- Outer shell of a serving robot's right arm: upper arm down, forearm forward, palm up under a tray bracket. A steel core carries the tray.
- Positions: aside from the centreline / ahead of the neck axis / above the floor, in mm.
- Torso side: flat at 142 aside. Do not touch it.
- Core: a 31.75 square tube enters at 12.7 ahead, 1152 up, with a 40 × 8 flat on its outer end, 184 to 192 aside, down to 866. It goes in through the shoulder.
- The core's flange has four M4 screws, 62 × 40 apart, about 10 ahead, 1152 up.
- Forearm bar: 8 thick, 176 to 184 aside, top at 937 from 160 to 325 ahead. It slides in from the palm. An M8 screw then locks it from the inner side at 12.7 ahead, 880 up.
- M12 cable socket: inner side, 271 ahead, 908 up.
- Bracket: underside at 937, side wall at 227 aside.
- Indoors, spills. 300 a year.

A bent, closed, hollow shape with no load on it suits rotational moulding. I use PA6 with a 4 mm wall, and rout the openings afterwards. A formed shell would need a glued seam along the whole arm.

The shoulder is cut flat at 143 mm, 1 mm clear of the torso. Its opening is 44 × 116 mm: wide enough for the 40 mm flat, and tall so that the core can go in tilted. Beside it are four 5 mm holes for threaded inserts.

The palm's top stays about 5 mm under the bracket, so the tray never rests on plastic. A slot 12 mm wide and 226 mm long lets the 8 mm bar slide in and guides it, with 1 mm of play on the outer side. A 16 mm hole inside the elbow passes the M8 screw's 13 mm head, and a 12 mm hole in the hand takes the socket. The hand stays within 222 mm of the centreline, clear of the bracket's wall.

A 6 mm hole at the elbow's lowest point, 184 mm aside and 30 mm ahead, drains the arm. Without it, a spill that gets in through the palm's slot collects in the elbow, about 20 mm deep before it reaches the 16 mm hole, and the core's lower end stands 6 mm deep in it.

The model, in build123d:

```python
"""Right arm."""

import functools
import math
from bisect import bisect
from itertools import accumulate
from build123d import *

WALL = 4
ARM_ROWS = [(7, 1246, -7, 1246, 136, 150, 163), (30, 1239, -29, 1239, 116, 155, 190), (48, 1220, -47, 1220, 108, 163, 210),
            (59, 1180, -60, 1180, 110, 174, 221), (57, 1120, -60, 1120, 122, 181, 222), (50, 1050, -53, 1050, 141, 184, 221),
            (45, 990, -48, 990, 148, 184, 220), (43, 930, -47, 948, 148, 184, 220), (32, 874, -55, 930, 148, 184, 220),
            (-10, 849, -69, 923, 149, 184, 219), (-82, 854, -94, 922, 152, 184, 216), (-160, 874, -160, 926, 156, 184, 212),
            (-230, 885, -230, 930, 150, 184, 218), (-300, 889, -300, 932, 146, 184, 222), (-338, 898, -338, 931, 157, 184, 211),
            (-354, 911, -354, 923, 175, 184, 193)]
ARMHOLE_X, SHOULDER_GAP = 142, 1  # the torso's flats; each arm hangs on its own core, clear of them
ARM_X = ARMHOLE_X + SHOULDER_GAP
ARMHOLE_Y = -10
SHOULDER_OPENING = (44, 116)
OPENING_R = 8
PALM_Y, PALM_W, PALM_DEPTH, PALM_GAP = (-120, -346), 12, 26, 1  # slot under the tray, which guides the forearm core
ACCESS_D = 16
ACCESS_DEPTH = 22
INSERT_D = 5
DRAIN_D = 6
DRAIN_Y = -30  # the elbow's lowest point
DRAIN_DEPTH = 40  # from the elbow screw's height down through the floor
SEAT_Z = 937
BAR_T = 12.7
BUTTON_Y = -271
WRIST_Z = 908


def square(a, b, x=0, y=0):
    """Four places, a by b apart."""
    return [(x + i * a / 2, y + j * b / 2) for i in (-1, 1) for j in (-1, 1)]


GX_D = 12
CORE_X = 184
CORE_Y = -BAR_T
CORE_Z = 1152
SHOULDER_FLANGE_PITCH = (62, 40)
ELBOW_Z = 880
PALM_X = CORE_X + PALM_GAP - PALM_W / 2
HIGH = (Align.CENTER, Align.CENTER, Align.MAX)
UP = (0, 0, 1)
RIGHT = (-1, 0, 0)


def facing(point, way=UP):
    """The place at a point whose z points that way."""
    return Plane(point, z_dir=way).location


def drill(places, d, depth):
    with Locations(*places):
        Cylinder(d / 2, depth, align=HIGH, mode=Mode.SUBTRACT)


def window(plane, centre, size, radius, depth):
    with BuildSketch(plane) as opening:
        with Locations(centre):
            RectangleRounded(*size, radius)
    extrude(opening.sketch, amount=-depth, mode=Mode.SUBTRACT)


def eased(rows, count):
    """Rows at even steps, on smooth curves through the given ones."""
    steps = [max(abs(v - u) for u, v in zip(a, b)) ** 0.75 for a, b in zip(rows, rows[1:])]
    rates = [[(v - u) / h for u, v in zip(a, b)] for a, b, h in zip(rows, rows[1:], steps)]
    between = [[(p * hq + q * hp) / (hp + hq) for p, q in zip(a, b)] for a, b, hp, hq in zip(rates, rates[1:], steps, steps[1:])]
    slopes, marks, out = [rates[0], *between, rates[-1]], [0, *accumulate(steps)], []
    for i in range(count):
        s = marks[-1] * i / (count - 1)
        k = min(bisect(marks, s), len(steps)) - 1
        h, t = steps[k], (s - marks[k]) / steps[k]
        out.append([(1 + 2 * t) * (1 - t) ** 2 * a + t * (1 - t) ** 2 * h * p + t * t * (3 - 2 * t) * b + t * t * (t - 1) * h * q
                    for a, b, p, q in zip(rows[k], rows[k + 1], slopes[k], slopes[k + 1])])
    return out


def oval(front, back, count, start=0):
    """Points round a unit oval whose two halves have their own fullness."""
    for k in range(start, start + count):
        c, s = math.cos(2 * math.pi * k / count), math.sin(2 * math.pi * k / count)
        n = back if c > 0 else front
        r = (abs(c) ** n + abs(s) ** n) ** (-1 / n)
        yield -s * r, c * r


def arm_rings():
    return [[Vector(mid - u * (mid - inner if u > 0 else outer - mid), (ya + yb + v * (ya - yb)) / 2, (za + zb + v * (za - zb)) / 2)
             for u, v in oval(2.2, 2.2, 24, -1)] for ya, za, yb, zb, inner, mid, outer in eased(ARM_ROWS, 44)]


def lofted(rings, inset=0):
    """The smooth solid through the rings, or the one that lies inset inside it."""
    sections, last = [], len(rings) - 1
    for i, ring in enumerate(rings):
        before, after, n = rings[max(i - 1, 0)], rings[min(i + 1, last)], len(ring)
        points = [p - (ring[(k + 1) % n] - ring[k - 1]).cross(after[k] - before[k]).normalized() * inset for k, p in enumerate(ring)]
        if i in (0, last):
            axis = (ring[0] - ring[n // 2]).cross(ring[n // 4] - ring[-n // 4]).normalized()
            level = sum(p.dot(axis) for p in points) / n
            points = [p + axis * (level - p.dot(axis)) for p in points]
        sections.append(Wire([Edge.make_spline(points, periodic=True, parameters=list(range(n + 1)))]))
    return Solid.make_loft(sections)


def across(y):
    """The upright plane at y, seen from the front."""
    return Plane.XZ.offset(-y)


@functools.cache
def arm_form(inset=0):
    with BuildPart() as form:
        add(lofted(arm_rings(), inset))
        split(bisect_by=Plane.YZ.offset(ARM_X + inset))
        if inset:
            split(bisect_by=across(ARM_ROWS[-1][0] + inset), keep=Keep.BOTTOM)
    return form.part


def on_skin(skin, point, way):
    """The place where a line through the point last leaves the skin, square to it."""
    return facing(*max(skin.find_intersection_points(Axis(point, way)), key=lambda hit: hit[0].dot(Vector(way))))


def lifted(places, by):
    return [place * Pos(0, 0, by) for place in places]


ELBOW_HOLE, WRIST_PLACE = facing((ARM_X, CORE_Y, ELBOW_Z), RIGHT), on_skin(arm_form(), (CORE_X, BUTTON_Y, WRIST_Z), RIGHT)
ARM_SCREWS = square(*SHOULDER_FLANGE_PITCH, ARMHOLE_Y, CORE_Z)
ARM_INSERTS = [facing((ARM_X, y, z), RIGHT) for y, z in ARM_SCREWS]


@functools.cache
def make_left_arm():
    with BuildPart() as part:
        add(arm_form())
        add(arm_form(WALL), mode=Mode.SUBTRACT)
        window(Plane.YZ.offset(ARM_X + WALL + 1), (CORE_Y, CORE_Z), SHOULDER_OPENING, OPENING_R, WALL + 1)
        with BuildSketch(Plane.XY.offset(SEAT_Z)):
            SlotCenterPoint((PALM_X, sum(PALM_Y) / 2), (PALM_X, PALM_Y[0] - PALM_W / 2), PALM_W)
        extrude(amount=-PALM_DEPTH, mode=Mode.SUBTRACT)
        drill([ELBOW_HOLE], ACCESS_D, ACCESS_DEPTH)
        drill(lifted([WRIST_PLACE], 1), GX_D, 2 * WALL + 1)
        drill(ARM_INSERTS, INSERT_D, WALL + 1)
        drill([facing((CORE_X, DRAIN_Y, ELBOW_Z))], DRAIN_D, DRAIN_DEPTH)  # lets out what spills in at the palm
    return part.part


with BuildPart() as part:
    add(make_left_arm())
    mirror(about=Plane.YZ, mode=Mode.REPLACE)

result = part.part
```
